Crews haul a small underwater vehicle in by its tether. The pull must reach the aluminium end cap of the pressure housing without touching the plastic tail round it.

Datum: outer face of a 3.04 mm sheet tab that lies on the cap and has to be clamped there.

- Cap: one M12 × 1 thread, 9.5 mm deep in an 11 mm hole, behind a 12.5 mm hole in the tab.
- Tail: a 13 mm hole through a 2.5 mm wall, its outer face 79 mm out, concentric with the thread. No contact under load.
- Shackle: 4 mm pin, 16 mm inside width, 28 mm inside length. Its pin sits 87 mm out.
- Load: 785 N, the tether's breaking load, along the axis or from any side.
- Sea water, with the shackle chafing.
- One a vehicle, 1,000 a year.

A sideways pull governs. Across the shackle's pin it brings 785 N × 87 mm = 68 N·m to the root. Bending falls toward the tip, so the bar steps down from 18 to 14 to 12 mm, with transitions 4 and 2 mm long. Stress is 119 MPa at the root and 785 × 45/269 = 131 MPa at the start of the 14 mm part, about half the yield of 6061-T6. The tip bends some 0.6 mm, inside the gap in the tail: 1.5 mm, with the hole widened to 15 mm.

The stud alone could not take that moment. The 18 mm shoulder bears on the tab, and the stud works in tension: 68/0.009 = 7.6 kN, or 89 MPa in its 10.4 mm relief.

A 4.5 mm eye takes the shackle pin, its mouths broken to 5.5. A pull along that pin can act 22 mm farther out, and brings 785 N × 109 mm = 86 N·m to the root. That makes 149 MPa there, 195 MPa at the start of the 14 mm part and 112 MPa in the relief, all below the 240 MPa yield, and the bar bends 0.7 mm where it passes the tail. This pull also sets the tip's size. A 10 mm tip would be too weak: 785 × 32/98 = 256 MPa at its start, above the yield, so it might stay bent, and up to 785 × 22/34.2 = 505 MPa beside the eye, which cuts away the fibres that would carry most, so it might break off there. So the tip is 12 mm thick. In a 13 mm hole that would leave a gap of 0.5 mm, and the bar would touch the tail, whose designer is therefore asked to widen the hole to 15 mm. The two stresses are now 785 × 34/170 = 157 MPa and at most 785 × 22/74.5 = 232 MPa, the second only just below the yield. All of it is turned from bar and cross-drilled. Hard anodising resists salt and the shackle's rubbing.

The part in CadQuery (millimetres):

```python
"""Tow bar. It clamps the sheet tab on the end cap, and takes the tether's pull from any side. z counts outward from the tab's outer face"""

import cadquery as cq

THREAD_CHAMFER = 0.7
RELIEF_DEEP = 0.8
SHORT_RELIEF = 2
TOW_STEPS = [(18, 38), (14, 73), (12, 94)]  # diameter, end; the last passes the tail, in a hole of 15
TOW_THREAD = 12
TOW_STUD = 11
TOW_EYE = 4.5
TOW_EYE_AT = 87
TOW_EYE_MOUTH = 5.5


def tow_profile():
    """(radius, z) from the tip to the shoulder."""
    (d0, end0), (d1, end1), (d2, end2) = TOW_STEPS
    return [(d2 / 2 - 1, end2), (d2 / 2, end2 - 1), (d2 / 2, end1 + d1 - d2), (d1 / 2, end1), (d1 / 2, end0 + d0 - d1), (d0 / 2, end0), (d0 / 2, 0)]


def eye(d, head, across, sunk=1.0):
    """The room of the eye along x, with a 90 degree countersink at each mouth."""
    end = across / 2 + sunk
    neck = across / 2 - (head - d) / 2
    return (
        cq.Workplane("XZ", origin=(0, 0, TOW_EYE_AT))
        .polyline([(-end, 0), (-end, head / 2 + sunk), (-neck, d / 2), (neck, d / 2), (end, head / 2 + sunk), (end, 0)])
        .close()
        .revolve(360, (0, 0), (1, 0))
    )


stud = TOW_THREAD / 2
relief = stud - RELIEF_DEEP
bar = (
    cq.Workplane("XZ")
    .polyline([
        (0, TOW_STEPS[-1][1]),
        *tow_profile(),
        (relief, 0),
        (relief, -SHORT_RELIEF),
        (stud, -SHORT_RELIEF),
        (stud, THREAD_CHAMFER - TOW_STUD),
        (stud - THREAD_CHAMFER, -TOW_STUD),
        (0, -TOW_STUD),
    ])
    .close()
    .revolve(360, (0, 0), (0, 1))
    .cut(eye(TOW_EYE, TOW_EYE_MOUTH, TOW_STEPS[-1][0]))
)

result = bar
```
